- Job: support the middle of a thin brass strip while it is fed through a stamping die, then sink flush as the strip is clamped.
- Datum: underside of the 25 mm die plate. The strip's underside is at 29 mm during feeding and at 25 mm when clamped. The strip itself pushes the lifter down.
- Guide: a reamed 5 mm hole through the die plate.
- Underneath, an 8.5 mm hole 15 mm deep, then the shoe with a 6.8 mm hole. A 6 mm coil spring pushes up through it.
- At 13 of the 14 places a locating pin, 1.98 mm in diameter, comes down on the lifter's axis through a 2 mm hole in the strip. It reaches 1.4 mm below the strip and must be located by nothing but its own guide.
- The strip's leading end and cut edges slide across the top.
- Oiled, up to 400 strokes a minute; 280 pieces a year.

The strip rests on this lifter and also presses it down, so a flat top is enough. It stands at 29 mm, the feeding height, and sinks 4 mm to lie flush with the die face.

The locating pin needs somewhere to go. A 2.5 mm hole, 4 mm deep, takes its 1.4 mm of reach with room below. Around the 1.98 mm pin it leaves 0.26 mm a side. The lifter can shift only 0.06 mm in its guide, so it never touches the pin.

The body is 4.88 mm in diameter, 0.12 mm under the reamed hole. A 0.5 mm chamfer round the top lets a strip edge that arrives slightly low ride up instead of catching. Burrs on the strip's underside would catch on a sharp rim of the 2.5 mm hole, so the rim has a 0.2 mm chamfer, which leaves a flat ring 0.49 mm wide.

The 8 mm head stops the lifter under the die plate and gives the spring a flat face. It is 9 mm high in a 15 mm space, so it can fall 6 mm and does not strike the shoe.

Everything is round: turned from O1, hardened and ground. A grinding wheel cannot leave a sharp corner between body and head: the radius left there would bear on the edge of the guide hole, only 0.06 mm away, and hold the head off the die plate. So the body has a groove 0.3 mm deep and 1.5 mm wide right against the head. Even with the lifter shifted to one side, the groove's floor stays 0.3 mm from that edge, which leaves room for a 0.2 mm corner radius from the turning tool.

The part in build123d (millimetres):

```python
"""Pilot lifter."""

from build123d import *

DIE_T = 25
LIFT = 4
LEAD = 0.5
UNDERCUT_R, UNDERCUT_DEPTH = 1, 0.3  # run-out for the grinding wheel
UNDERCUT_W = 1.5  # a square groove, right against the head
PILOT_PROUD = 2
PILOT_HOLE_D = 2.5
PILOT_HOLE_EDGE = 0.2  # so that the strip's burrs don't catch
PILOT_LIFTER_D = 5
LIFTER_PLAY = 0.12
LIFTER_HEAD_D = 8
LIFTER_HEAD_H = 9
UP = (Align.CENTER, Align.CENTER, Align.MIN)


def holes(places, d, depth, z=0):
    if places:
        with Locations(*[(x, y, z) for x, y in places]):
            Cylinder(d / 2, depth, align=UP, mode=Mode.SUBTRACT)


def turned(outline, undercuts=()):
    """A round body from its half section, as (diameter, z), with round undercuts at ground shoulders."""
    with BuildSketch(Plane.XZ) as section:
        Polygon(*[(d / 2, z) for d, z in outline], align=None)
        for d, z in undercuts:
            with Locations((d / 2 - UNDERCUT_DEPTH + UNDERCUT_R, z)):
                Circle(UNDERCUT_R, mode=Mode.SUBTRACT)
    revolve(section.sketch, Axis.Z)


d, top = PILOT_LIFTER_D - LIFTER_PLAY, DIE_T + LIFT
with BuildPart() as lifter:
    turned([(0, -LIFTER_HEAD_H), (LIFTER_HEAD_D, -LIFTER_HEAD_H), (LIFTER_HEAD_D, 0), (d - 2 * UNDERCUT_DEPTH, 0), (d - 2 * UNDERCUT_DEPTH, UNDERCUT_W), (d, UNDERCUT_W),
            (d, top - LEAD), (d - 2 * LEAD, top), (0, top)])
    holes([(0, 0)], PILOT_HOLE_D, 2 * PILOT_PROUD, top - 2 * PILOT_PROUD)
    chamfer(lifter.edges().filter_by(GeomType.CIRCLE).group_by(Axis.Z)[-1].sort_by(SortBy.RADIUS)[0], PILOT_HOLE_EDGE)

result = lifter.part
```
